- Sits between a worm gearbox and its motor in a robot's joint. It centres the motor on the worm and backs the worm's bearing.
- Gearbox side, from the housing's end face: bore 46.98 mm; a taper bearing's outer ring, 47 mm across, ends 6 mm below the face; four M6 threads on a 50 mm square.
- The bearing's cage needs a free space 40 mm across beyond the ring.
- Motor side: flange 64 mm square and 6 mm thick with holes on the same 50 mm square, a centring pilot 39.96 mm across and 3 mm high, and a 14 mm shaft that enters the worm.
- Worm thrust toward the motor: up to 11.5 kN. None of it may reach the motor's shaft.
- Greased inside, rain outside.
- 60 a year, two in each robot.

The motor's shaft sits inside the worm, so the two centring diameters must run true to each other. One 40 mm bore right through serves both sides: it takes the motor's pilot and clears the bearing's cage. It can be cut in the same set-up as the spigot, which keeps them concentric.

The spigot is 46.94 mm across and 6 mm long, and so bears on the bearing's outer ring. Its ring-shaped end has about 470 mm², so 11.5 kN presses with 24 MPa, which 6061 carries easily. The thrust goes into the cap and its screws, and the motor's shaft stays free of it.

The flange is 8 mm thick and 64 mm square, like the motor's. Four 6.6 mm holes let the same M6 x 25 screws hold motor and cap, with 11 mm in the housing. It is milled from block and anodised black. It has no seal of its own, so both faces of the flange are bedded in flange sealant at assembly, to keep the grease in and the rain out.

The model, in build123d:

```python
"""Joint motor cap."""

import math
from types import SimpleNamespace as Sizes
from build123d import *

def polar(radius, angle):
    return radius * math.cos(math.radians(angle)), radius * math.sin(math.radians(angle))


def ring(radius, count, start=0):
    return [polar(radius, start + 360 * k / count) for k in range(count)]


def grid(firsts, seconds):
    return [(a, b) for a in firsts for b in seconds]


def both(half, middle=0):
    return middle - half, middle + half


def shifted(spots, da, db):
    return [(a + da, b + db) for a, b in spots]


CLEAR = {3: 3.4, 4: 4.5, 5: 5.5, 6: 6.6, 8: 9, 10: 11, 12: 13.5}
SLIP = 0.04  # taken off a spigot or shaft that slides into its seat
TIGHT = 0.02  # the interference of a press fit
SHIM = 1  # a pack of shim rings, picked at assembly to set a bearing
CAGE_ROOM = 4  # kept free behind a taper bearing's cup, inside its abutment bore
O_GROOVE = (2.7, 1.5)


def seat_of(bearing):
    return round(bearing.outside - TIGHT, 2)


SHOULDER_POSE, FOREARM_POSE = 83, -24  # upper arm and forearm above level


def worm_set(**given):
    s = Sizes(**given)
    s.helix = math.degrees(math.asin(s.module / s.worm_d))
    s.lead = math.pi * s.module / math.cos(math.radians(s.helix))
    s.wheel_d = s.teeth * s.lead / math.pi
    s.centres = (s.wheel_d + s.worm_d) / 2
    s.top = s.centres + s.cap / 2
    s.worm_end = s.half_long - CAP_SPIGOT
    s.cap_spots = grid(both(s.cap_holes), both(s.cap_holes))
    crest, neck, seat = s.worm_d / 2 + s.module, s.worm_d / 2 - 1.25 * s.module - 0.25, s.worm_end - s.worm_bearing.wide
    journal, socket = (s.worm_bearing.bore + TIGHT) / 2, s.worm_end - 2 * s.motor_shaft
    s.worm_section = [(0, -s.worm_end + 0.5), (journal, -s.worm_end + 0.5), (journal, -seat), (neck, -seat), (neck, -s.thread / 2), (crest, -s.thread / 2, 0), (crest, s.thread / 2, 0), (neck, s.thread / 2),
                      (neck, seat), (journal, seat), (journal, s.worm_end - 0.5), (s.motor_shaft / 2, s.worm_end - 0.5), (s.motor_shaft / 2, socket), (0, socket)]
    if s.bearing:
        r, cup, pilot = (s.bearing.bore + TIGHT) / 2, s.shoulder + s.bearing.wide + SHIM, s.hexagon / 2 + 0.25
        s.shaft_section = [(pilot, -s.end), (r, -s.end, 1), (r, -s.shoulder), (s.collar / 2, -s.shoulder), (s.collar / 2, 2 - s.shoulder), (s.flange, 2 - s.shoulder), (s.flange, -s.web),
                           (s.collar / 2 - SLIP / 2, -s.web), (s.collar / 2 - SLIP / 2, s.shoulder), (r, s.shoulder), (r, s.end, 1), (pilot, s.end)]
        boss, spigot = s.bearing.outside / 2 + 7, s.bore / 2 - 0.06
        crown, room = min(boss, s.scale - 1), s.shoulder + s.bearing.wide + CAGE_ROOM
        (low, high), root = both(O_GROOVE[0] / 2, O_RING_Z), s.bore / 2 - O_GROOVE[1]
        groove = [(spigot, low, 0), (root, low), (root, high), (spigot, high, 0)]
        s.cover_section = [(seat_of(s.bearing) / 2, s.shoulder + 4), (boss, s.shoulder + 4), (boss, GEARBOX_HALF - COVER_SPIGOT), (spigot, GEARBOX_HALF - COVER_SPIGOT), *groove, (spigot, GEARBOX_HALF),
                           (s.outside, GEARBOX_HALF), (s.outside, COVER_TOP), (crown, COVER_TOP), (crown, s.end), (s.seal / 2 - TIGHT, s.end), (s.seal / 2 - TIGHT, room),
                           (s.bearing.abutment / 2, room), (s.bearing.abutment / 2, cup, 0.3), (seat_of(s.bearing) / 2, cup)]
        s.trunnion_section = trunnion_section(s, ARM_INSIDE + ARM_PLATE)
        s.reader_spots = shifted(READER_SCREWS, s.scale, 0)
    return s


def trunnion_section(s, seat):
    tips, neck = round(s.hexagon * 0.56, 1), s.bearing.bore / 2 - 0.5 - SLIP / 2
    return [(CABLE_BORE / 2, s.end - HEXAGON_LONG), (tips, s.end - HEXAGON_LONG, 2.5), (tips, s.end + END_PLAY), (neck, s.end + END_PLAY), (neck, seat), (s.trunnion, seat),
            (s.trunnion, seat + TRUNNION_FLANGE, 1), (CABLE_BORE / 2, seat + TRUNNION_FLANGE, 3)]


GEARBOX_HALF = 42
COVER_TOP = 47
CAP_SPIGOT = 6
CAP_THICK = 8
ARM_INSIDE, ARM_PLATE, TRUNNION_FLANGE, HEXAGON_LONG, CABLE_BORE = 56, 10, 7, 32, 20
END_PLAY = 0.5
COVER_SPIGOT = 8
O_RING_Z = GEARBOX_HALF - 4.5
READER_SCREWS = grid((20,), both(7))
MEDIUM = worm_set(name="Joint", module=3, teeth=36, worm_d=38, face=30, thread=48, web=4, recess=42.5, collar=52, half_long=71, cap=64, cap_holes=25, cap_screw=(6, 20, 25), boss=18,
                  worm_bearing=Sizes(name="32005", bore=25, outside=47, wide=15, cup=11.5, cone=15, corner=0.6, roller=5.2, rollers=19, lean=14, abutment=40, grams=110),
                  motor_d=60, motor_long=175, motor_shaft=14, motor_key=5, pilot=40,
                  bearing=Sizes(name="32009", bore=45, outside=75, wide=20, cup=15.5, cone=20, corner=1, roller=7, rollers=22, lean=13.1, abutment=68, grams=340),
                  shoulder=18, end=49, seal=55, flange=42, wheel_bolts=ring(34.5, 6), wheel_screw=(8, 20),
                  bore=118, outside=71, cover_spots=ring(65, 6, 30), hexagon=30, trunnion=44, trunnion_spots=ring(34, 6), scale=33, clocked=FOREARM_POSE - SHOULDER_POSE)
X, Y, Z = Vector(1, 0, 0), Vector(0, 1, 0), Vector(0, 0, 1)
ABOVE, BELOW = (Align.CENTER, Align.CENTER, Align.MIN), (Align.CENTER, Align.CENTER, Align.MAX)
CUT = Mode.SUBTRACT


def on_z(z, spots):
    return [Vector(a, b, z) for a, b in spots]


def facing(point, out):
    """A place on a face, with its z pointing out of the face."""
    return Location(Plane(point, x_dir=Y if abs(out.X) > 0.9 else X, z_dir=out))


def boss(points, out, d, high):
    with Locations(*[facing(p, out) for p in points]):
        Cylinder(d / 2, high, align=ABOVE)


def drilled(points, out, d, deep):
    with Locations(*[facing(p, out) for p in points]):
        Cylinder(d / 2, deep, align=BELOW, mode=CUT)


s = MEDIUM
for_motor = True

with BuildPart() as cap:
    with BuildSketch():
        RectangleRounded(s.cap, s.cap, 5)
    extrude(amount=CAP_THICK)
    boss([Vector()], -Z, seat_of(s.worm_bearing) - SLIP, CAP_SPIGOT if for_motor else CAP_SPIGOT - SHIM)
    drilled([Z * -CAP_SPIGOT], -Z, s.worm_bearing.abutment, CAGE_ROOM)
    if for_motor:
        drilled([Z * CAP_THICK], Z, s.pilot, CAP_THICK + CAP_SPIGOT)
    else:
        boss([Z * CAP_THICK], Z, s.pilot - 6, s.boss)
    drilled(on_z(0, s.cap_spots), -Z, CLEAR[s.cap_screw[0]], CAP_THICK)

result = cap.part
```
